Eight arms per gripper carry the finger bars from the shaft ends, so we need 320 a year. I want one piece for left and right.

With the shaft axis as datum and the arm hanging down:
- **Hub:** a 40 mm spigot, 19.5 mm long, on a 76 mm flange with eight M6 threads on a 62 mm circle, the first on the x axis.
- **Finger bar:** its outer face stands at x = 24, centred 99 mm down and 40 mm high, with M8 threads 90 and 108 mm down.
- **Stop pin:** a 16 mm sleeve, 24 mm long, clamped on by an M8 screw into the arm, at x = 40.7 and 41.9 mm down, on the inner side face. It takes 1490 N, 12 mm off that face.

The more heavily loaded arm carries 377 N at x = -124, plus 146 N outward, 198 mm down. Keep it light, since it swings with every bag. The air is dusty.

To serve both hands, the arm is the same on both faces. It is milled from 20 mm 6061-T6, which also matches the 19.5 mm spigot.

A round head of 41 mm radius covers the hub flange. From it a leg, 31 mm wide, runs down to 124 mm with its inner edge at x = 24, flat against the finger bar. The M8 screws enter from the outer edge, and their heads sink 9 mm.

The leg is weakest at the upper M8 hole. There 377 N x 162 mm and 146 N x 108 mm add up to 77 N m, and the section left beside the hole, its counterbore and the shallow side pockets gives about 70 MPa. That is well under the yield of 6061-T6, so steel would only add weight.

The spigot bore, the bolt circle and the stop pin's thread are cut in one set-up, because their positions decide where the fingers stand and where the swing stops. Paint protects the outside, and the fits are masked.

CAD program (CadQuery, mm):

```python
"""Swing arm. The same on both faces, so that one piece serves all eight places."""

from math import cos, radians, sin, sqrt, tan
import cadquery as cq

CLEARANCE = {3: 3.4, 4: 4.5, 5: 5.5, 6: 6.6, 8: 9, 10: 11, 12: 13.5}
EDGE = 0.5  # chamfer of the spigot bore and the outline, on both faces
COUNTERBORE_D = 14
SWING = 40
SPIGOT_D = 40
ARM_PCD = 62
ARM_SCREWS = 8
ARM_T, ARM_R, ARM_IN, ARM_OUT, ARM_DROP, ARM_LEAN = 20, 41, 24, 55, 124, 18
ARM_POCKET_X, ARM_POCKET_W, ARM_POCKET, ARM_POCKET_DEPTH, ARM_SINK = 38, 14, (-67, -104), 3, 9
BAR_Z = -99
BAR_SCREW_Z = 9
BUFFER_R = 58
BUFFER_TILT = 12.5
BUFFER_TIP = 3
BUFFER_USED = 11.8
STRIKER_D = 16
STRIKER_OPEN = (BUFFER_R, BUFFER_TIP + BUFFER_USED - STRIKER_D / 2)
STRIKER_TURN = radians(-BUFFER_TILT - SWING)
STRIKER_AT = (
    STRIKER_OPEN[0] * cos(STRIKER_TURN) - STRIKER_OPEN[1] * sin(STRIKER_TURN),
    STRIKER_OPEN[0] * sin(STRIKER_TURN) + STRIKER_OPEN[1] * cos(STRIKER_TURN),
)


def upright(x, y):
    """Selects the upright edge at a corner of the outline."""
    return cq.selectors.NearestToPointSelector((x, y, 0))


def arm_blank():
    lean = radians(ARM_LEAN)
    touch = (ARM_R * cos(lean), ARM_R * sin(lean))
    elbow = (ARM_OUT, touch[1] - (ARM_OUT - touch[0]) / tan(lean))
    armpit = (ARM_IN, -sqrt(ARM_R**2 - ARM_IN**2))
    return (
        cq.Workplane("XY")
        .moveTo(*touch)
        .threePointArc((-ARM_R, 0), armpit)
        .lineTo(ARM_IN, -ARM_DROP)
        .lineTo(ARM_OUT, -ARM_DROP)
        .lineTo(*elbow)
        .close()
        .extrude(ARM_T / 2, both=True)
        .edges(upright(*elbow))
        .fillet(60)
        .edges(upright(ARM_OUT, -ARM_DROP) + upright(*armpit))
        .fillet(9)
        .edges(upright(ARM_IN, -ARM_DROP))
        .fillet(5)
    )


BAR_SCREW_ZS = [BAR_Z + s * BAR_SCREW_Z for s in (-1, 1)]

top = cq.Workplane("XY", origin=(0, 0, ARM_T / 2))
part = (
    arm_blank()
    .copyWorkplane(top)
    .hole(SPIGOT_D)
    .faces("<Z or >Z")
    .edges()
    .chamfer(EDGE)
    .copyWorkplane(top)
    .polarArray(ARM_PCD / 2, 0, 360, ARM_SCREWS)
    .hole(CLEARANCE[6])
    .copyWorkplane(top)
    .pushPoints([STRIKER_AT])
    .hole(8)
)

for s in (-1, 1):
    pocket = (
        cq.Workplane("XY", origin=(ARM_POCKET_X, sum(ARM_POCKET) / 2, s * ARM_T / 2))
        .slot2D(ARM_POCKET[0] - ARM_POCKET[1] + ARM_POCKET_W, ARM_POCKET_W, 90)
        .extrude(-s * ARM_POCKET_DEPTH)
    )
    part = part.cut(pocket)

part = (
    part.copyWorkplane(cq.Workplane("YZ", origin=(ARM_OUT, 0, 0)))
    .pushPoints([(y, 0) for y in BAR_SCREW_ZS])
    .cboreHole(CLEARANCE[8], COUNTERBORE_D, ARM_SINK)
)

result = part
```
